A 150 mm cable conduit hangs from the top beam of a simulator tower, 4.4 m up, and sways as the cab moves; design the bracket that holds its upper end, two a year. Measured from the conduit's vertical axis, the beam's upright steel face is 115 mm away, and the conduit's clamp has a 220 mm square flange that sits on top of the bracket with four M8 screws on a 180 mm square. Take the pull as 1 kN downward, and give an earth lead with a 13 mm wide M8 ring terminal a place beside the clamp.

A flat shelf welded to the beam by one edge is enough. With 1 kN at 115 mm, the root of a plate 300 mm wide and 10 mm thick sees 115 N m over 5,000 mm³, or 23 MPa. That leaves plenty for the conduit's swaying.

The plate is 230 mm deep, 5 mm more than the clamp's flange on each side. A 170 mm hole clears the conduit by 10 mm all round. The four M8 threads are tapped straight into the 10 mm of S355, so nobody has to hold nuts under a shelf more than 4 m up.

The 300 mm width comes from the earth screw. It sits 130 mm to one side, clear of the flange's edge at 110 mm, with 20 mm of plate beyond it. The blank is laser-cut, deburred, drilled and tapped. The threads and the earth's seat are masked from the paint.

CAD program (CadQuery, mm):

```python
"""Trunk bracket."""

import cadquery as cq

M8 = (8, 1.25, 6.8)
EDGE_BREAK = 0.25  # large plates are deburred by hand round their rims, and in windows
TRUNK_D = 150
TRUNK_CLAMP = (220, 6, 60)
CLAMP_SCREWS = 180

TRUNK_EARTH = (-40, 130)
TRUNK_BRACKET = (TRUNK_CLAMP[0] + 10, 300, 10)

blank = (
    cq.Workplane("XY")
    .box(*TRUNK_BRACKET, centered=(True, True, False))
    .edges("|Z")
    .fillet(10)
    .faces(">Z")
    .workplane(origin=(0, 0, 0))
    .hole(TRUNK_D + 20)
    .faces("|Z")
    .edges()
    .chamfer(EDGE_BREAK)
)

result = (
    blank.faces(">Z")
    .workplane(origin=(0, 0, 0))
    .rarray(CLAMP_SCREWS, CLAMP_SCREWS, 2, 2)
    .hole(M8[0])
    .faces(">Z")
    .workplane(origin=(0, 0, 0))
    .pushPoints([TRUNK_EARTH])
    .hole(M8[0])
)
```
